Two of these blocks, one on each side, guide a robot's sliding front pane near its top, carry it at any height and stop it when fully open. One design should serve both sides.

Origin: inner face of the side post, mid-plane of the pane, middle of the block's height.
- Pane: 5 mm polycarbonate, about 1.4 kg, its edge 4.5 mm from the post. It slides without grease.
- Drag comes from two bought M6 ball plungers, 14 mm long, that press on the pane's front 13 mm from the post, 12 mm above and below the middle.
- On one side an M6 reed switch behind the pane faces a magnet, 13 mm from the post at mid-height.
- Post: M3 threads 9 mm behind the mid-plane, 12 mm above and below the middle.
- A knob on the pane's front, 10 to 22 mm from the post, hits the block from below with up to 40 N.
- A header leaves 22 mm above the middle; a track ends 20 mm below it.
- Need: 400 a year.

Pane and block rub dry, so I choose acetal. It slides well on polycarbonate, and holds M6 threads over a decent length.

The block is 20 x 32 x 40 mm. A groove 5.6 mm wide takes the 5 mm pane with 0.3 mm on each face, and its floor stays 0.5 mm clear of the pane's edge. In front of the groove 13.2 mm of material remain, nearly the plungers' full length. The same front wall gives the knob a broad face to stop against.

The plungers sit 12 mm above and below the middle, and the switch hole lies at mid-height behind the pane. The block is therefore the same when turned over, and fits left or right. The second switch hole just stays empty.

Two 3.4 mm holes pass behind the groove to the post. Milling from both sides, with the edge holes in a jig, suits 400 a year without a mould.

The model, in build123d:

```python
"""Shield catch, drawn for the right side in the pane's own coordinates: the brief's origin lies at x = 283, y = 0, z = 358.

x runs toward the right post, y to the back, and z up along the pane.
"""

import math
from functools import cache
from build123d import *

CUT = Mode.SUBTRACT
LEFT = (-1, 0, 0)
RIGHT = (1, 0, 0)
FRONT = (0, -1, 0)
BACK = (0, 1, 0)
UP = (0, 0, 1)
SIDES = (-1, 1)
FASCIA_TOP = 120
LEAN = 11
PANE_T = 5
PANE_FOOT = -292
GUIDE_X, GUIDE_V, GUIDE_W, GROOVE, GROOVE_X = (274, 283), (-8, 16), (6, 338), 5.6, 279
CATCH_X = 263
CATCH_L = 40
PLUNGER_X = 270
CATCH_W = GUIDE_W[1] + CATCH_L / 2
PLUNGER_W = (CATCH_W - 12, CATCH_W + 12)
CLEARANCE = {2.9: 3.4, 3: 3.4, 3.5: 4, 4: 4.5, 4.2: 4.8, 5: 5.5, 6: 6.6}
SHIELD = Location((0, PANE_FOOT, FASCIA_TOP + PANE_T / 2 * math.sin(math.radians(LEAN))), (LEAN, 0, 0))


def span(middle, size):
    return middle - size / 2, middle + size / 2


def both(half):
    return -half, half


def facing(at, way):
    """The place of a screw or tool whose shank points along way."""
    return Plane(origin=at, z_dir=-Vector(way)).location


class Screws:
    """Like fasteners: kind, diameter, length, the way the shanks point, and where the heads bear. mirrored: on the left too."""
    sets = []
    STANDARD = {"Cap screw": "ISO4762 M", "Button screw": "ISO7380 M", "Countersunk screw": "ISO10642 M", "Set screw": "ISO4026 M", "Tapping screw": "TAPPING ", "Dowel": "ISO2338 ",
                "Diamond pin": "", "Spring pin": "", "Thumb screw": ""}

    def __init__(self, kind, d, length, way, seats, body="frame", mirrored=False, within=None):
        self.kind, self.d, self.length, self.body = kind, d, length, body
        self.name, self.bought = f"{kind} {d}x{length}", f"{self.STANDARD[kind]}{d}x{length}"
        self.local = [facing(seat, way) for seat in seats]
        if mirrored:
            self.local += [facing((-x, y, z), (-way[0], way[1], way[2])) for x, y, z in seats]
        self.places = [within * place for place in self.local] if within else self.local
        first = sum(len(other.places) for other in self.sets if other.name == self.name)
        self.copies = [f"{self.name}-{first + k + 1}" for k in range(len(self.places))]
        self.sets.append(self)


CAP, BUTTON, SUNK, SET, TAPPING, DOWEL, DIAMOND_PIN, SPRING_PIN, THUMB = Screws.STANDARD
CATCH_SCREWS = Screws(CAP, 3, 30, RIGHT, [(CATCH_X, 9, CATCH_W + side * 12) for side in SIDES], mirrored=True, within=SHIELD)


def outline(points):
    """A closed sketch through points (u, v) or (u, v, corner radius)."""
    ends = []
    for k, point in enumerate(points):
        before, at, after = (Vector(*p[:2]) for p in (points[k - 1], point, points[(k + 1) % len(points)]))
        radius = point[2] if len(point) > 2 else 0
        a, b = (before - at).normalized(), (after - at).normalized()
        half = math.acos(max(-1, min(1, a.dot(b)))) / 2
        if radius:
            reach = radius / math.tan(half)
            ends.append((at + a * reach, at + (a + b).normalized() * (radius / math.sin(half) - radius), at + b * reach))
        else:
            ends.append((at, None, at))
    edges = []
    for k, (start, middle, end) in enumerate(ends):
        if (start - ends[k - 1][2]).length > 1e-6:
            edges.append(Edge.make_line(ends[k - 1][2], start))
        if middle:
            edges.append(Edge.make_three_point_arc(start, middle, end))
    return Face(Wire(edges))


def rect(u, v, radius=0):
    return [(u[0], v[0], radius), (u[1], v[0], radius), (u[1], v[1], radius), (u[0], v[1], radius)]


def pad(axis, reach, sketch, mode=Mode.ADD, draft=0):
    """Extrudes a sketch, or points, along X (drawn in y, z), Y (in x, z) or Z (in x, y) from reach[0] to reach[1]."""
    plane, way = {"X": (Plane.YZ, RIGHT), "Y": (Plane.XZ, BACK), "Z": (Plane.XY, UP)}[axis]
    sketch = outline(sketch) if isinstance(sketch, list) else sketch
    extrude(Pos(Vector(way) * reach[0]) * (plane * sketch), amount=reach[1] - reach[0], dir=way, taper=draft, mode=mode)


def box(x, y, z, mode=Mode.ADD):
    with Locations((sum(x) / 2, sum(y) / 2, sum(z) / 2)):
        Box(abs(x[1] - x[0]), abs(y[1] - y[0]), abs(z[1] - z[0]), mode=mode)


def rounds(axis, reach, d, centres, mode=Mode.ADD):
    """Cylinders along an axis from reach[0] to reach[1], at centres given as for pad."""
    low = min(reach)
    places = [{"X": facing((low, u, v), LEFT), "Y": facing((u, low, v), FRONT), "Z": Pos(u, v, low)}[axis] for u, v in centres]
    with Locations(*places):
        Cylinder(d / 2, max(reach) - low, align=(Align.CENTER, Align.CENTER, Align.MIN), mode=mode)


def holes(axis, reach, d, centres):
    rounds(axis, reach, d, centres, CUT)


def shield_holes(screws):
    return [(p.position.Y, p.position.Z) for p in screws.local if p.position.X > 0]


@cache
def make_shield_catch():
    with BuildPart() as catch:
        pad("X", (CATCH_X, GUIDE_X[1]), rect(both(GUIDE_V[1]), span(CATCH_W, CATCH_L), 2))
        box((CATCH_X, GROOVE_X), both(GROOVE / 2), span(CATCH_W, CATCH_L), CUT)
        holes("X", (CATCH_X, GUIDE_X[1]), CLEARANCE[3], shield_holes(CATCH_SCREWS))
        holes("Y", (-GUIDE_V[1], 0), 6, [(PLUNGER_X, w) for w in PLUNGER_W])  # M6: ball plungers, whose drag carries the pane
        holes("Y", (0, GUIDE_V[1]), 6, [(PLUNGER_X, CATCH_W)])  # M6: switch
    return catch.part


result = make_shield_catch()
```
